- A spacer between a drone's fuselage and the spring leaf of its main landing gear.
- Datum: the centre of the bolt pattern, on the underside of the gear plate inside the fuselage; mm.
- Four M5 bolts, 60 apart across the fuselage and 20 along it, clamp leaf, spacer and plate together.
- The leaf's flat top is 20 below the datum. It is 56 wide along the fuselage.
- On the way down the spacer passes an opening in the thin belly skin, 77 across and 41 along, with 5.5 corner radii. The skin must carry none of the load.
- Load: 80 N m that rocks the leaf sideways, from a hard landing on one wheel, besides the bolts' clamping.
- Open to spray from the runway.
- Five a year.

The rocking moment presses on one end of the spacer and pulls on the bolts at the other: 80 N m over 60 mm is about 1.3 kN. So material belongs at the ends, round the bolts, and the middle can go.

The block is 76 x 40 mm with 5 mm corners, which leaves 0.5 mm to the belly skin all round. It is 20 mm high. A window of 46 x 34 mm goes right through and leaves two end lands 15 mm wide, joined by 3 mm walls. Less its two bolt holes, a land has about 550 mm², so 1.3 kN presses with 2.4 MPa. The bolts' clamping comes on top: at 1 kN a bolt, enough to keep the other end from lifting, a land bears 3.3 kN, or 6 MPa. PA12 carries that easily and does not mind water.

Printing needs no tool for five a year, and the window saves powder as well as weight. The four holes are 5.5 mm, so the bolts pass freely up to their nuts.

CAD program (FreeCAD, mm):

```python
"""Gear block. The origin is on its underside, where the leaf bears: 20 mm below the brief's datum. z is up."""

import FreeCAD as App
import Part
from FreeCAD import Vector

M5_CLEAR = 5.5
BOW_TOP = 186.5
BOW_THICK = 5
GEAR_BOLTS = (60, 20)
GEAR_BLOCK = (76, 40)
GEAR_PLATE_Z = 209


def pad(xs, ys, zs, radius):
    """A rectangle between xs and ys, extruded between zs."""
    box = Part.makeBox(xs[1] - xs[0], ys[1] - ys[0], zs[1] - zs[0], Vector(xs[0], ys[0], zs[0]))
    upright = [e for e in box.Edges if abs(e.Vertexes[0].Z - e.Vertexes[1].Z) > 0.001]
    return box.makeFillet(radius, upright)


def about(middle, size):
    return middle - size / 2, middle + size / 2


def corners(size, x=0, y=0):
    return [(u, v) for u in about(x, size[0]) for v in about(y, size[1])]


high = GEAR_PLATE_Z - BOW_TOP - BOW_THICK / 2
piece = pad(about(0, GEAR_BLOCK[0]), about(0, GEAR_BLOCK[1]), (0, high), 5)
piece = piece.cut(pad((-23, 23), (-17, 17), (0, high), 5))
for x, y in corners(GEAR_BOLTS):
    piece = piece.cut(Part.makeCylinder(M5_CLEAR / 2, high + 2, Vector(x, y, -1)))

result = piece
Part.show(result)
```
